Please design the shelf that juts out over the front roller of a pool cleaning robot. It leads the pump's jet off the lid and shields the roller from knocks. Measure from the pump axis (y outward) and the floor (z).

The lid gives it a sloping seat: z 146.5 at y 120, rising 5° outward, 124 mm wide there and about 115 mm at y 135, where it ends: beyond, the lid's domed top falls away, to about 9 mm under that slope at the lid's edge, y 160. The lid's end wall stands at y 166 at z 128 and at y 172 at z 86.5. Two 2.9 mm thread-forming screws come up through the lid at x ±50.3, y 146, where its inside seats lie at z 137.5 and its outside at z 140. The roller reaches out to y 218.5. A hand hollow in the lid, 90 mm wide with its floor rising to z 123, must stay reachable from outside. It is open at its top and cuts through the seat from y 125 outward, so only a strip on each side carries the shelf there, about 16 mm wide and narrowing to 13 mm at y 135.

People will lean on it: allow 50 N down at the tip. Full sun and chlorinated water. We build 50,000 a year, one on each.

The tip has to pass the roller at y 218.5, so the deck runs to y 222. It is 2.5 mm thick and continues the lid's 5° slope. That leaves about 60 mm of overhang.

ASA is chosen for the sun, injection moulded. A skirt spreads from the deck down onto the lid's falling top and its end wall, on both sides of the hollow, and is cut away at the front so that a hand still reaches the hollow. A clearance of 0.1 mm upward alone leaves only 0.01 to 0.03 mm square to the steep end wall, less than moulded parts vary, so the skirt can jam there and hold the deck off its seat. The lid's form that is cut from the skirt is therefore moved 0.3 mm outward along the seat's slope. That leaves 0.3 mm at the end wall and about 0.1 mm over the lid's top, and the deck still lies flat on its seat.

Three fins stand along the flow at 42 mm pitch, about 59 mm high. They taper from 3.2 mm at the deck to 1.9 mm at the top, for draft. They also stiffen the overhang. All three stand over the open hollow, so only the outer two, close beside the skirt that bears on the lid's edge, are counted: 2 x 2.5 x 59² / 6 = 2,900 mm³, so 50 N at 62 mm gives 1.1 MPa.

Two 6.4 mm bosses reach down to z 140 and take the screws in plain pilot holes, so no thread is moulded.

CAD program (build123d, mm):

```python
"""Front shelf."""

import math
from functools import cache
from build123d import *

WALL = 2.5
DRAFT = 1  # degrees
PILOT = 2.3
BOSS = 6.4
SEAM, SEAM_GAP = 86, 1  # height of the joint under the lid, and its gap
LID_RIM = SEAM + SEAM_GAP / 2
PLAN = [(92, -172, 40), (221, -69, 14), (220, 44, 14), (136, 131, 900), (64, 230, 22)]
LID_LEVELS = [
    (LID_RIM, PLAN),
    (128, [(88, -166, 40), (215, -65, 13), (207, 49, 13), (132, 127, 900), (60, 224, 20)]),
    (170, [(76, -152, 40), (196, -57, 12), (176, 60, 12), (119, 116, 900), (51, 209, 18)]),
]
FACET = [(99, [(241, 23, 0), (137, 132, 900), (50, 251, 0), (260, 260, 0)]), (155, [(235, 63, 0), (97, 76, 95), (33, 250, 0), (260, 260, 0)])]  # hollow flanks at the nose, the lid's other end
CROWN = 167
CROWN_RX = 630
CROWN_RY = 535
CREASE_R = 3
SHELF_ROOT, SHELF_ROOT_Z, SHELF_TIP = 120, 149, 222
SHELVES = {"front": dict(rise=9, root_w=62, turn=180, screws=(50.3, 146)), "nose": dict(rise=12, root_w=53, turn=0, screws=(40, 150))}
SHELF_W, FLARE_TOP = 46, 146
SHELF_FLARES = {  # the skirt spreads into the shell: height, half width at the root, and the corner at its waist
    "front": [(141, 90, (48, 169, 56)), (135, 118, (48.2, 170.5, 30)), (128, 129, (48.4, 171, 22)), (100, 131, (49, 171.5, 22))],
    "nose": [(142, 55, (49, 168, 120)), (138, 60, (52.5, 168, 120)), (134, 69, (59, 168, 120)), (124, 80, (69, 168, 120))],
}
SHELF_CUTS = {
    "front": [(240, 144, 0), (212, 141, 30), (176, 126, 30), (172, 105, 0), (100, 105, 0), (100, 60, 0), (240, 60, 0)],
    "nose": [(240, 158.5, 0), (181, 151, 9), (179, 105, 0), (100, 105, 0), (100, 60, 0), (240, 60, 0)],
}
SHELF_BOSS_END = 140
SKIRT_GAP = 0.3  # at the lid's end wall; over its top about 0.1 is left
FIN = [(123, 147, 0), (140, 166, 30), (144, 211, 5), (190, 213, 27), (218, 155, 0)]
FIN_PITCH, FIN_T = 42, 3.3
SIDE = Plane.YZ  # sketches in (y, z), drawn along x


def tan(degrees):
    return math.tan(math.radians(degrees))


def whole(half):
    """An outline from its right half."""
    return [*half, *((-c[0], *c[1:]) for c in reversed(half))]


def pair(shape):
    return [shape, shape.mirror(Plane.YZ)]


def oblong(w, h, r=0, x=0, y=0):
    return [(x + a * w / 2, y + b * h / 2, r) for a, b in ((1, -1), (1, 1), (-1, 1), (-1, -1))]


def inward(corners):
    """The inward normal of the side that follows each corner."""
    points = [Vector(c[0], c[1]) for c in corners]
    sides = list(zip(points, points[1:] + points[:1]))
    hand = math.copysign(1, sum(a.cross(b).Z for a, b in sides))
    return [Vector(a.Y - b.Y, b.X - a.X).normalized() * hand for a, b in sides]


def set_in(corners, inset):
    """The corners of an outline that is set in by one size, or by one for each corner."""
    insets, normals, moved = inset if isinstance(inset, list) else [inset] * len(corners), inward(corners), []
    for i, (x, y, *r) in enumerate(corners):
        a, b = normals[i - 1], normals[i]
        shift = (a + b) * (insets[i] / (1 + a.dot(b)))
        convex = math.copysign(1, (Vector(*corners[i - 1][:2]) - Vector(x, y)).dot(b))
        moved.append((x + shift.X, y + shift.Y, max(r[0] - convex * insets[i], 0.4) if any(r) else 0))
    return moved


def outline(corners, inset=0):
    """A closed wire of lines and corner arcs."""
    corners = set_in(corners, inset)
    points, turns = [Vector(x, y) for x, y, _ in corners], []
    for i, (p, (_, _, r)) in enumerate(zip(points, corners)):
        back, on = (points[i - 1] - p).normalized(), (points[(i + 1) % len(points)] - p).normalized()
        half = math.radians(back.get_angle(on)) / 2
        turns.append([p + back * (r / math.tan(half)), p + (back + on).normalized() * (r / math.sin(half) - r), p + on * (r / math.tan(half))] if r else [p])
    edges = []
    for turn, following in zip(turns, turns[1:] + turns[:1]):
        if len(turn) == 3:
            edges.append(Edge.make_three_point_arc(*turn))
        edges.append(Edge.make_line(turn[-1], following[0]))
    return Wire(edges)


def sketch(corners, at=0, plane=Plane.XY, inset=0):
    """The outline as a face that looks along the plane's normal."""
    face = Face(outline(corners, inset))
    return plane.offset(at) * (face if face.normal_at().Z > 0 else -face)


def drafted(corners, start, end, draft=DRAFT, plane=Plane.XY, inset=0):
    """A prism that has the outline at start and narrows toward end."""
    return Solid.make_loft([plane.offset(at) * outline(corners, inset + abs(at - start) * tan(draft)) for at in (start, end)], ruled=True)


def slab(corners, start, end, plane, inset=0):
    return Solid.extrude(sketch(corners, start, plane, inset), plane.z_dir * (end - start))


def peg(d, start, end, draft=DRAFT, plane=Plane.XY):
    """A round boss or core pin that has the diameter at start and narrows toward end."""
    base = Plane(plane.offset(start).origin, x_dir=plane.x_dir, z_dir=plane.z_dir * math.copysign(1, end - start))
    if not draft:
        return Solid.make_cylinder(d / 2, abs(end - start), base)
    return Solid.make_cone(d / 2, d / 2 - abs(end - start) * tan(draft), abs(end - start), base)


def level_wires(levels, inset, ruled):
    """The outlines of (z, corners) levels; the inset is measured square to the leaning walls."""
    wires = []
    for k, (z, corners) in enumerate(levels):
        normals, insets = inward(corners), []
        for i, c in enumerate(corners):
            leans = [max(abs(Vector(other[i][0] - c[0], other[i][1] - c[1]).dot(n)) for n in (normals[i - 1], normals[i])) / abs(height - z) for height, other in levels[max(k - 1, 0):k + 2] if height != z]
            insets.append(inset * min(math.hypot(1, max(leans) if ruled else sum(leans) / len(leans)), 2.2))
        wires.append(Plane.XY.offset(z) * outline(corners, insets))
    return wires


def lofted(levels, inset=0, ruled=True):
    return Solid.make_loft(level_wires(levels, inset, ruled), ruled)


@cache
def crown(inset=0):
    """All that lies under the upper shell's domed top."""
    reach = 260
    sag = reach**2 / (2 * CROWN_RY)
    ribs = []
    for x in (-reach, 0, reach):
        top = CROWN - inset - x**2 / (2 * CROWN_RX)
        ends = [(x, -reach, top - sag), (x, reach, top - sag)]
        ribs.append(Wire([Edge.make_bezier(ends[0], (x, 0, top + sag), ends[1]), *Wire.make_polygon([ends[1], (x, reach, 0), (x, -reach, 0), ends[0]], close=False).edges()]))
    return Solid.make_loft(ribs)


def shelf_plane(name):
    return Plane((0, SHELF_ROOT, SHELF_ROOT_Z), x_dir=(1, 0, 0), z_dir=(0, -SHELVES[name]["rise"], SHELF_TIP - SHELF_ROOT))


def shelf_plan(name):
    return whole([(SHELVES[name]["root_w"], SHELF_ROOT, 3), (SHELF_W + 1.5, 168, 120), (SHELF_W, SHELF_TIP, 6)])


def shelf_screws(name):
    x, y = SHELVES[name]["screws"]
    return [Pos(x, y), Pos(-x, y)]


@cache
def lid_hull(inset=0):
    """The upper shell's plain body: leaning sides under the dome."""
    with BuildPart() as hull:
        add(lofted([(z, whole(half)) for z, half in LID_LEVELS], inset, ruled=False))
        add(crown(inset), mode=Mode.INTERSECT)
        add(pair(lofted([(z - inset / 2, corners) for z, corners in FACET], -0.8 * inset)), mode=Mode.SUBTRACT)
        if not inset:
            fillet(max(hull.faces(), key=lambda f: f.center().Z).edges(), CREASE_R)
    return hull.part


def shelf_hood(name, inset=0, under=0):
    """A shelf as a solid: upright under its deck, then flaring."""
    levels = [(z, set_in(shelf_plan(name), (z - 165) * tan(DRAFT))) for z in (165, FLARE_TOP)]
    levels += [(z, whole([(root, SHELF_ROOT - 0.5, 3), waist, (waist[0] - 1.5, SHELF_TIP + (165 - z) * tan(DRAFT), 6)])) for z, root, waist in SHELF_FLARES[name]]
    wires = level_wires(levels, inset, ruled=False)
    hood = Solid.make_loft(wires[:2], ruled=True) + Solid.make_loft(wires[1:-1]) + Solid.make_loft(wires[-2:], ruled=True)
    return hood.split(shelf_plane(name).offset(-under), Keep.BOTTOM)


def shelf_ground(name):
    """The part of the upper shell that a shelf's skirt stands on."""
    return lid_hull().rotate(Axis.Z, SHELVES[name]["turn"]).split(shelf_plane(name).offset(-WALL), Keep.BOTTOM)


name = "front"

with BuildPart() as shelf:
    add(shelf_hood(name))
    fillet([e for e in shelf.faces().sort_by(Axis.Z)[-1].edges() if e.center().Y > SHELF_ROOT + 4], 1.5)
    add(shelf_hood(name, WALL, WALL), mode=Mode.SUBTRACT)
    add(Pos(*(shelf_plane(name).y_dir * SKIRT_GAP)) * shelf_ground(name), mode=Mode.SUBTRACT)  # moved outward along the seat
    add(slab(SHELF_CUTS[name], -170, 170, SIDE), mode=Mode.SUBTRACT)
    fin = slab(FIN, -5, 5, SIDE) & drafted(oblong(FIN_T, 200, 0, y=170), SHELF_ROOT_Z - 3, 220, 0.6)
    with Locations((-FIN_PITCH, 0), (0, 0), (FIN_PITCH, 0)):
        add(fin.split(shelf_plane(name).offset(-1), Keep.TOP))
    under = SHELF_ROOT_Z - WALL + SHELVES[name]["rise"] * (SHELVES[name]["screws"][1] - SHELF_ROOT) / (SHELF_TIP - SHELF_ROOT)
    with Locations(*shelf_screws(name)):
        add(peg(BOSS, under + 1, SHELF_BOSS_END))
        add(peg(PILOT + 0.1, SHELF_BOSS_END, under, 0.6), mode=Mode.SUBTRACT)

result = shelf.part
```
